- Carries one motor of a quadcopter. It must come out on location without opening the body, and one part should serve all four corners. 400 a year.
- Datum: the quadcopter's centre, midway between its four rotors, X outward along the arm.
- The body grips it in a slot 7.1 mm high that ends about 53 mm out, with two M3 screws at (47, ±5.5).
- In the slot, 6 mm posts stand at (21.5, -2.0) and (39.3, -12.9), and a guide face runs at y = 10.1 from x = 16 to 34. On the other diagonal this is mirrored.
- Motor at x = 169, hung below: 27 mm base, four M3 threads 3.5 mm deep on a 19 mm circle.
- Thrust 20 N up, torque up to 0.37 N m.
- Three 2 mm wires run along its underside.

To slide in and still be gripped, the arm must match its slot closely. I face it to 7.00 ±0.03 mm from thicker 7075-T6 plate, then drill, pocket and rout it. A 0.5 mm chamfer on the motor's side leads it in.

The outline is symmetrical, so one part fits every corner. The root is 19.5 mm wide between post and guide, and its end at 24.6 mm stops on the inner post. It widens to 24 mm at the screws and narrows to 14 mm from 78 mm out. A 31 mm round pad takes the motor and leaves 6 mm from hole centre to edge.

Two pockets, 21 x 10 mm and 5 deep, lighten the outer part, where bending is low. At the first one's inner end the stress is 20 x 65 / 43 = 30 MPa, far below yield. A third pocket lightens the root.

The model, in OpenSCAD:

```openscad
// Arm. The motor's side is up here, and down in flight. Two screws from that side hold it, so that it is changed without opening the body.

$fn = 192;
eps = 0.01;

MOTOR_X = 108;
MOTOR_Y = 130;
ARM_REACH = norm([MOTOR_X, MOTOR_Y]);
ARM_T = 7;
LEAD_IN = 0.5;
M3_CLEAR = 3.2;
ARM_W = 14;
ARM_PAD_D = 31;
ARM_NECK = 78;
ARM_SHOULDER = 54;
ARM_SHOULDER_W = 24;
// the root runs between the outer post and the guide face, and stops on the inner post
ARM_ROOT = 24.6;
ARM_ROOT_W = 19.5;
ARM_BOLT = [47, 5.5];
// only where the arm hardly bends: it keeps 53 N/mm at the motor, and rings at 140 Hz
ARM_POCKET = [21, 10, 5];
ARM_POCKETS = 2;
ARM_POCKET_FROM = 104;
ARM_RIB = 3;
// the mount of 28 mm stator motors, sold as "19 x 19": four M3 on a 19 mm circle, measured between opposite holes
MOTOR_PCD = 19;
SHAFT_RELIEF = 8;
PAD_FILLET = 15;

length = ARM_POCKET[0];
width = ARM_POCKET[1];
depth = ARM_POCKET[2];

// The corners (x, y, radius) of one half, from motor to root.
side = [
    [ARM_REACH, ARM_W / 2, 0],
    [ARM_NECK, ARM_W / 2, 30],
    [ARM_SHOULDER, ARM_SHOULDER_W / 2, 20],
    [ARM_BOLT[0] - 2, ARM_SHOULDER_W / 2, 6],
    [ARM_BOLT[0] - 5.5, ARM_ROOT_W / 2, 4],
    [ARM_ROOT, ARM_ROOT_W / 2, 3],
    [ARM_ROOT, -ARM_ROOT_W / 2, 3]
];

function xy(p) = [p[0], p[1]];

// An arc whose outward normal turns from angle a by turn; r is negative where the outline is hollow.
function arc(centre, r, a, turn, inset) =
    let (steps = ceil(abs(turn) / 360 * $fn))
    [for (i = [0:steps])
        let (t = a + turn * i / steps)
        centre + (r - inset) * [cos(t), sin(t)]];

function corner(before, p, after, radius, inset) =
    let (
        ahead = (p - before) / norm(p - before),
        next = (after - p) / norm(after - p),
        turn = atan2(cross(ahead, next), ahead * next),
        r = sign(turn) * radius,
        normal = [ahead[1], -ahead[0]],
        centre = p - ahead * radius * tan(abs(turn) / 2) - r * normal
    )
    arc(centre, r, atan2(normal[1], normal[0]), turn, inset);

// The round pad and its fillet into the arm, then the corners down to the root.
function half_outline(inset) =
    let (
        y = ARM_W / 2 + PAD_FILLET,
        x = -sqrt(pow(ARM_PAD_D / 2 + PAD_FILLET, 2) - y * y),
        a = atan2(y, x)
    )
    concat(
        arc([ARM_REACH, 0], ARM_PAD_D / 2, 0, a, inset),
        arc([ARM_REACH + x, y], -PAD_FILLET, a, 90 - a, inset),
        [for (i = [1:len(side) - 2])
            each corner(xy(side[i - 1]), xy(side[i]), xy(side[i + 1]), side[i][2], inset)]
    );

// One half and its mirror image.
function outline(inset = 0) =
    let (half = half_outline(inset))
    concat(half, [for (i = [len(half) - 1:-1:1]) [half[i][0], -half[i][1]]]);

module blank() {
    layers = [[0, 0], [ARM_T - LEAD_IN, 0], [ARM_T, LEAD_IN]];  // height, inset
    n = len(outline());
    polyhedron(
        points = [for (l = layers) each [for (p = outline(l[1])) [p[0], p[1], l[0]]]],
        faces = concat(
            [[for (i = [0:n - 1]) i]],
            [[for (i = [n - 1:-1:0]) 2 * n + i]],
            [for (k = [0, 1], i = [0:n - 1])
                let (j = (i + 1) % n)
                [k * n + i, (k + 1) * n + i, (k + 1) * n + j, k * n + j]]
        ),
        convexity = 6
    );
}

module pocket(x, size, r = 4) {
    translate([x, 0, ARM_T - depth])
        linear_extrude(depth + eps)
            offset(r)
                square([size[0] - 2 * r, size[1] - 2 * r], center = true);
}

module hole(x, y, d) {
    translate([x, y, -eps])
        cylinder(d = d, h = ARM_T + 2 * eps);
}

difference() {
    blank();

    for (k = [0:ARM_POCKETS - 1])
        pocket(ARM_POCKET_FROM + length / 2 + k * (length + ARM_RIB), [length, width]);
    pocket((ARM_ROOT + ARM_BOLT[0]) / 2 - 1, [14, 12]);

    for (b = [1, -1])
        hole(ARM_BOLT[0], b * ARM_BOLT[1], M3_CLEAR);

    hole(ARM_REACH, 0, SHAFT_RELIEF);
    for (a = [1, -1], b = [1, -1])
        hole(ARM_REACH + a * MOTOR_PCD / sqrt(8), b * MOTOR_PCD / sqrt(8), M3_CLEAR);
}
```
